- The owner turns this knob to set a mower's cutting height. It must turn with less than 1 N m, with wet or gloved hands.
- Datum: the tip of a vertical spindle, on its axis. The spindle is 12 mm across, with a flat 4.5 mm from the axis over its top 10 mm, and has a central screw hole for a 4.2 mm screw. In the middle setting the flat faces the mower's left.
- Nine settings over 320°. A sprung 5 mm ball rises from below on a 19 mm radius, at the rear; its centre stands 11.5 mm below the datum and it can sink 1.3 mm.
- End stop: a fixed lug between radii 25 and 28 mm, reaching up to 2 mm below the datum, and 17° to either side of the rear.
- A fixed collar lies under the rim, radius 30.5 to 33 mm, its top 8.3 mm below the datum.
- The plate that carries the lug and the collar lies 11.5 mm below the datum. Its two screw heads, 25 mm to the left and right of the axis, stand 2.4 mm high. Round the dial it has a tick for each setting, 40° apart, one of them at the front.
- A soft cap, 44 mm across and 1.5 mm thick, covers the screw. Its spigot, 12.5 mm across and 4 mm long, presses into the well over the screw.
- Sun, rain, hose. 20,000 a year.

ASA keeps its colour in the sun, and injection moulding forms the grip, the notches and the stop in one shot.

The knob is 64 mm across and 20 mm high, so 1 N m needs only 31 N at the rim. Forty flutes, about 0.8 mm deep at the foot, give wet fingers a hold.

Underneath it is hollow, with a 3 mm outer wall between the flutes. A narrow ring at 19 mm radius carries nine V notches, 40° apart: eight steps make the 320°. Their 90° flanks press the ball down in either direction.

A 2.8 mm rib runs inward from the rim at the front and meets the lug at both ends of the turn. At 1 N m it sees about 38 N.

The bore has a matching flat, so the dial goes on one way only. The screw clamps a 2.5 mm floor on the spindle's tip, and the top is recessed 1.5 mm so that the cap lies flush.

A groove 2 mm wide and 0.8 mm deep across the top of the rim at the front, in line with the stop rib, is the pointer. With a plain rim the owner couldn't read the setting against the ticks. In the middle setting it points at the front tick, and each 40° step brings it to the next. Under it, 3.2 mm of the 4 mm top remain.

CAD program (FreeCAD, mm):

```python
"""Height dial, in its middle setting. The origin is on its axis, 212 mm below the spindle's tip; -y is the mower's front and +x its left."""

import math
import FreeCAD as App
import Part
from FreeCAD import Vector

SCREW, SMALL = 4.2, 2.9  # thread-forming screws
CLEAR = {SCREW: 4.8, SMALL: 3.4}
DECK_Z = 198
DIAL_R = 32
DIAL_Z = (204, 224)
FLUTES = 40
DIAL_CAP_R = 22
DIAL_STEPS = 9
SPINDLE_D = 12
SPINDLE_TOP = 212
PLATE_T = 2.5
DETENT_R = 19
DETENT_BALL = 5
DETENT_STROKE = 1.3
DIAL_STOP, DIAL_RIB = (25, 28), 2.8  # radii of the lug on the plate, thickness of the rib that meets it
POINTER_W, POINTER_DEPTH = 2, 0.8  # groove across the top of the rim

ORIGIN, AXIS = Vector(0, 0, 0), Vector(0, 0, 1)


def rectangle(x0, x1, y0, y1, z, inset=0.0):
    """A rectangular wire at height z, moved inward by inset."""
    x0, x1, y0, y1 = x0 + inset, x1 - inset, y0 + inset, y1 - inset
    return Part.makePolygon([Vector(x0, y0, z), Vector(x1, y0, z), Vector(x1, y1, z), Vector(x0, y1, z), Vector(x0, y0, z)])


def prism(sides, z0, z1, draft, true_at):
    """The rectangle (x0, x1, y0, y1) drawn from z0 to z1, narrowing by its draft; it is true to size at true_at."""
    lean = math.tan(math.radians(draft)) * math.copysign(1, z1 - z0)
    return Part.makeLoft([rectangle(*sides, z, (z - true_at) * lean) for z in (z0, z1)], True, True)


def post(at, z0, z1, d, draft=0.75):
    """A round boss or core pin from z0 to z1, d across at z1 and wider at its root."""
    root = d / 2 + abs(z1 - z0) * math.tan(math.radians(draft))
    lower, upper = (root, d / 2) if z1 > z0 else (d / 2, root)
    return Part.makeCone(lower, upper, abs(z1 - z0), Vector(at[0], at[1], min(z0, z1)))


def section(points):
    """A face from (radius, height) corners, for a revolve about z."""
    return Part.Face(Part.makePolygon([Vector(x, 0, z) for x, z in points + points[:1]]))


def flatted(d, across, z0, z1):
    """A drafted core pin with a flat square to x; true to size at z1."""
    return post((0, 0), z0, z1, d, 0.55).common(prism((-d, across - d / 2, -d, d), z0, z1, 0.55, z1))


def polar(shape, count, start):
    """Copies of the shape evenly spaced about z, the first turned by start degrees."""
    return [shape.rotated(ORIGIN, AXIS, start + i * 360 / count) for i in range(count)]


DETENT_Z = DECK_Z + PLATE_T  # centre of the detent ball
SPINDLE_FLAT, DIAL_SEAT = 10.5, SPINDLE_TOP
DIAL_WELL_R = 7.5

low, top = DIAL_Z
r, hub, ring = DIAL_R, DECK_Z + PLATE_T + 0.5, DETENT_Z + DETENT_BALL / 2 - DETENT_STROKE
dial = section([
    (r, low), (r - 0.4, top - 3), (r - 3, top),
    (DIAL_CAP_R + 0.35, top), (DIAL_CAP_R + 0.15, top - 1.5),
    (DIAL_WELL_R - 1.5, top - 1.5), (DIAL_WELL_R - 1.7, DIAL_SEAT + 2.5),
    (CLEAR[SCREW] / 2, DIAL_SEAT + 2.5), (CLEAR[SCREW] / 2, DECK_Z + 4),
    (SPINDLE_D / 2 + 0.2, DECK_Z + 4), (SPINDLE_D / 2 + 0.4, hub),
    (DIAL_WELL_R + 1, hub), (DIAL_WELL_R + 1.3, top - 4),
    (DETENT_R - 1.4, top - 4), (DETENT_R - 1.2, ring),
    (DETENT_R + 1.2, ring), (DETENT_R + 1.4, top - 4),
    (r - 3.6, top - 4), (r - 3, low),
]).revolve(ORIGIN, AXIS, 360)

rib = prism((-DIAL_RIB / 2, DIAL_RIB / 2, 2 - r, 0.5 - DIAL_STOP[0]), top - 3, low, 0.55, low)  # meets the lug on the plate
dial = dial.fuse(rib).removeSplitter()

dial = dial.cut(flatted(SPINDLE_D - 0.05, SPINDLE_FLAT + 0.05, DECK_Z + 3, DIAL_SEAT))

# detent notches
apex = DETENT_Z + DETENT_BALL / 2 * math.sqrt(2)
x = DETENT_R - 2
notch = Part.Face(Part.makePolygon([Vector(x, -3, apex - 3), Vector(x, 3, apex - 3), Vector(x, 0, apex), Vector(x, -3, apex - 3)])).extrude(Vector(4, 0, 0))
dial = dial.cut(polar(notch, DIAL_STEPS, 90))

flute = post((r + 0.9, 0), top + 1, low - 1, 3.4, 1.2)
dial = dial.cut(polar(flute, FLUTES, 180 / FLUTES))

pointer = prism((-POINTER_W / 2, POINTER_W / 2, -r, -DIAL_CAP_R), top + 1, top - POINTER_DEPTH, 5, top)  # pointer, read against the plate's ticks
dial = dial.cut(pointer).removeSplitter()

result = dial
Part.show(result)
```
